This piece joins a model plane's left tail boom, tailplane and folding fin. In mm: x forward from the wing's trailing edge, y left and z up from the boom's axis.

- Boom: tube, 12 across, rear end at x -407. It must come out again with a hand tool.
- Tailplane: foam, 7 thick, underside z -3, end face at y -7.35, from x -412.6 to -345. Ahead of x -369 it thins to a rounded nose.
- Fin: swings on a 2 mm pin at z 12, x -405 to -345. Its own knuckle fills x -392.3 to -357.7. It folds toward the tailplane through 90°, until its flank lies at z 7.7.
- Upright, its skirt rests at y 7.7, and an M2 screw at x -377, z -8.2 holds it there.

A 4 N side load on the fin acts 76.5 above the boom and pulls the screw with 13 N. Sun, rain, -5 to 45 °C. 6,000 a year.

One moulding in ASA does all three jobs and stands sunlight.

The core is a sleeve, 14.3 mm outside, round the boom. Long cores need taper, so the bore is moulded undersize from both ends and drilled to 12.1 mm. At the front it thickens into a 15.5 mm collar, slit below, with two lugs for an M2.5 cross screw. Closing the last 0.1 mm onto the boom uses about 0.3 mm of the 1.4 mm slit. A 3 mm hole on top shows that the boom has reached the grip.

Two leaves, 54 mm long, hold the tailplane's end above and below. They lie flat on it along their rear 34 mm; ahead of that its nose curves away from them. The lower reaches 26 mm from the axis and the upper 15 mm, which spreads the load over the foam.

Two short knuckles carry the fin's pin on either side of its own knuckle. A boss at y = 7.7 is the upright stop and holds a threaded insert for the M2 screw. A 2 mm rib above the upper leaf supports the folded fin.

The model, in OpenSCAD:

```openscad
// Tail fitting left.

$fn = 96;

DRAFT = 1;  // moulded walls, degrees
CORE_DRAFT = 0.6;  // long cores, whose bores are drilled out after moulding
GLUE = 0.1;  // bond line
PLAY = 0.2;  // moulded and laser-cut fits
BOOM_Z = 102;
BOOM_D = 12;
SLEEVE_D = 14.3;
SLEEVE_BORE = 12.1;
COLLAR_D = 15.5;
COLLAR_L = 23;
SLIT = 1.4;  // still open when the widest bore grips the thinnest boom; a little further, the tips of the lugs meet and prop each other
LUG_BACK = 17;
LUG_DROP = 12.5;
LUG_D = 8.5;
LUG_HALF = 6;
LUG_SEAT = 3.6;
LUG_WEB = 7.5;
SIGHT_D = 3;  // hole in the top of the collar, past its screw
SIGHT_BEYOND = 3.5;
FITTING_X = [-406, -321];
LEAF_X = [-403, -349];
LEAF_T = 1.2;
LEAF_REACH = [26, 15];  // lower and upper leaf, from the boom's axis
TAIL_Z = 99;
TAIL_T = 7;
FIN_T = 6;
PIN_Z = 114;
PIN_D = 2;
KNUCKLE_D = 5.5;
KNUCKLE_X = [-405, -345];
KNUCKLE_L = 12.5;
SHOE_T = 1.2;
SHOE_HALF = FIN_T / 2 + GLUE + SHOE_T;
SKIRT_Y = 7.7;
LOCK_AT = [-377, 93.8];
LOCK_BOSS = 6.4;
CLAMP_SCREW = [2.5, 10, 4.5, 2.5];
NUT_M25 = [2.5, 5, 2];
INSERT = [2, 3, 4];
SIDES = [1, -1];  // left, right
EPS = 0.01;

LUG_X = FITTING_X[1] - LUG_BACK;
SIGHT_X = LUG_X - SIGHT_BEYOND;

// heights from the boom's axis
sole = TAIL_Z - BOOM_Z;
pin = PIN_Z - BOOM_Z;
lock = [LOCK_AT[0], LOCK_AT[1] - BOOM_Z];

function about(middle, size) = [middle - size / 2, middle + size / 2];
function wider(span, by) = [span[0] - by, span[1] + by];

// Stands a drawing in x and z; its height runs towards -y.
module across() {
    rotate([90, 0, 0]) children();
}

// Stands a drawing in y and z; its height runs along x.
module along() {
    rotate([90, 0, 90]) children();
}

// A rectangle drawn from start to end; it narrows by the draft on its way.
module drawn(u, v, start, end, draft = DRAFT) {
    length = abs(end - start);
    size = [u[1] - u[0], v[1] - v[0]];
    less = 2 * length * tan(draft);
    translate([(u[0] + u[1]) / 2, (v[0] + v[1]) / 2, start])
        rotate([end < start ? 180 : 0, 0, 0])
            linear_extrude(height = length, scale = [1 - less / size[0], 1 - less / size[1]])
                square(size, center = true);
}

// A round boss or bore, d across at its start.
module post(at, d, start, end, draft = 0) {
    length = abs(end - start);
    translate([at[0], at[1], start])
        rotate([end < start ? 180 : 0, 0, 0])
            cylinder(h = length, d1 = d, d2 = d - 2 * length * tan(draft));
}

// Two lugs under the sleeve, for the cross screw.
module collar_lugs() {
    across() for (s = SIDES) {
        post([LUG_X, -LUG_DROP], LUG_D, 0, s * LUG_HALF, DRAFT);
        drawn(about(LUG_X, LUG_WEB), [-LUG_DROP, -BOOM_D / 3], 0, s * (LUG_HALF - 0.5));
    }
}

// Screw hole, with the head sunk on the right and the nut trapped on the left. The nut is plain, so that the grip can be felt:
// 0.06 N m holds a pull of 100 N.
module collar_holes() {
    at = [LUG_X, -LUG_DROP];
    across() {
        for (s = SIDES)
            post(at, CLAMP_SCREW[0] + 3 * PLAY, s * (LUG_HALF + EPS), 0, DRAFT);
        post(at, CLAMP_SCREW[2] + 3 * PLAY, LUG_HALF + EPS, LUG_SEAT, DRAFT);
        translate([at[0], at[1], 0])
            scale([1 / cos(30), 1 / cos(30), 1])
                post([0, 0], NUT_M25[1] + PLAY, -LUG_HALF - EPS, -LUG_SEAT, DRAFT, $fn = 6);
    }
}

// Runs from the mouth through the underside of the collar.
module collar_slit() {
    down = LUG_DROP + LUG_D;
    lean = down * tan(CORE_DRAFT);
    drawn(wider([FITTING_X[1] - COLLAR_L, FITTING_X[1] + 1], lean), wider(about(0, SLIT), lean), -down, 0, CORE_DRAFT);
}

// Sized for the boom, with a lead-in at each mouth.
module bore() {
    along() {
        post([0, 0], SLEEVE_BORE, FITTING_X[0] - EPS, FITTING_X[1] + EPS);
        post([0, 0], BOOM_D + 1 + 2 * EPS, FITTING_X[0] - EPS, FITTING_X[0] + 1, 45);
        post([0, 0], BOOM_D + 1 + 2 * EPS, FITTING_X[1] + EPS, FITTING_X[1] - 1, 45);
    }
}

module knuckles() {
    for (x = [KNUCKLE_X[0], KNUCKLE_X[1] - KNUCKLE_L]) {
        along() post([0, pin], KNUCKLE_D, x, x + KNUCKLE_L);
        translate([x, -KNUCKLE_D / 4, BOOM_D / 2])
            cube([KNUCKLE_L, KNUCKLE_D / 2, pin - BOOM_D / 2]);
    }
}

module leaves() {
    across() {
        drawn(LEAF_X, [sole - LEAF_T - 0.2, sole + 0.1], 0, LEAF_REACH[0], DRAFT / 2);
        drawn(LEAF_X, [sole + TAIL_T - 0.1, sole + TAIL_T + LEAF_T], 0, LEAF_REACH[1], DRAFT / 2);
        // the folded fin lies on it
        drawn(about((KNUCKLE_X[0] + KNUCKLE_X[1]) / 2, 2), [sole + TAIL_T + 0.5, pin - SHOE_HALF + 0.1],
              0, LEAF_REACH[1], DRAFT / 2);
    }
}

// Sleeve on the boom's axis: two leaves hold the tailplane's end, two knuckles the fin's pin.
difference() {
    union() {
        along() {
            post([0, 0], SLEEVE_D, FITTING_X[0], FITTING_X[1]);
            post([0, 0], COLLAR_D, FITTING_X[1] - COLLAR_L, FITTING_X[1]);
        }
        collar_lugs();
        leaves();
        knuckles();
        across() post(lock, LOCK_BOSS, 0, -SKIRT_Y, DRAFT);
    }
    bore();
    collar_slit();
    collar_holes();
    along() post([0, pin], PIN_D + GLUE, KNUCKLE_X[0] - 1, KNUCKLE_X[1] + 1);
    across() post(lock, INSERT[1], -SKIRT_Y - EPS, -(SKIRT_Y - INSERT[2] - 1.5), CORE_DRAFT);
    post([SIGHT_X, 0], SIGHT_D, 0, SLEEVE_D);
}
```
